This bolt is the main pivot on either side of a folding chair, joining the seat to the front leg. From the leg's outer face inward it passes the 22 mm leg, an 11 mm spacer, a 22 mm seat rail, a 1.6 mm washer and a wave washer to be held at 1.9 mm. An M6 lock nut, 7 mm high on a 1.6 mm washer, closes the end without squeezing the tubes. Leg and rail have 8.4 mm holes and walls about 2.5 mm thick. The bolt must stand still in the leg while the rail turns, and the nut is tightened from inside with no tool on the head. A link sweeps past 2 mm off the leg's outer face, its edge coming to 6.5 mm from the bolt's axis. The pivot force is 1,950 N. Outdoor use; 200,000 a year.

The force acts on an arm of 13.5 mm from wall to wall, 26 N·m. On an 8 mm shank that is 523 MPa, so the bolt is hardened to class 10.9, with a yield of 940 MPa. A 6 mm shank would see over 1,200 MPa.

The 8 mm shoulder is 58.5 mm long, exactly the stack up to the compressed wave washer. The nut's washer seats on its end, so tightening neither squeezes the tubes nor changes the friction. An M6 tail brings the total to 70 mm below the head.

The head is a plain dome with nothing to hold it by. Under it a 4 mm knurled neck, 8.5 to 8.7 mm over its crests, presses into the 8.4 mm hole and resists the nut's torque. The head is 13 mm across and only 0.7 mm high at its rim, so the link clears it.

It is cold headed from wire, then the thread is rolled and the bolt hardened and zinc plated.

The part in CadQuery (millimetres):

```python
"""Seat bolt."""

import cadquery as cq

TUBE = 22
LEG_Y = 211  # half the distance between the legs
WALL = 2.5
SEAT_Y = 192.5
RAIL_PLAY = 1
SCREW_HEAD, SCREW_HEAD_H = 13, 2.7
SCREW = 6
SCREW_PITCH = 1
BOLT_L = 70
SHOULDER = 8
NECK, NECK_L = 8.5, 4  # knurled, so that the seat bolt stands still in the leg
STEEL_WASHER_T = 1.6
WAVE_H = 1.9
LEG_OUT = LEG_Y + TUBE / 2
RAIL_Y = SEAT_Y - WALL - RAIL_PLAY - TUBE / 2
RAIL_IN = RAIL_Y - TUBE / 2
BOLT_SEAT = RAIL_IN - STEEL_WASHER_T - WAVE_H  # where the seat bolt's shoulder ends
BOLT_SHOULDER_L = LEG_OUT - BOLT_SEAT


def dome_radius(d, h):
    """The top three quarters of a fastener's head are domed."""
    return (d**2 / 4 + (0.75 * h) ** 2) / (1.5 * h)


def domed_head(d, h):
    r = dome_radius(d, h)
    dome = cq.Workplane("XY").sphere(r).translate((0, 0, h - r))
    return cq.Workplane("XY").circle(d / 2).extrude(h).intersect(dome)


def shoulder_screw(length, shoulder):
    return (
        cq.Workplane("XY")
        .circle(SCREW / 2)
        .extrude(-length)
        .faces("<Z")
        .edges()
        .chamfer(SCREW_PITCH / 2)
        .union(cq.Workplane("XY").circle(SHOULDER / 2).extrude(-shoulder))
        .union(domed_head(SCREW_HEAD, SCREW_HEAD_H))
    )


neck = cq.Workplane("XY").circle(NECK / 2).extrude(-NECK_L)

result = shoulder_screw(BOLT_L, BOLT_SHOULDER_L).union(neck)
```
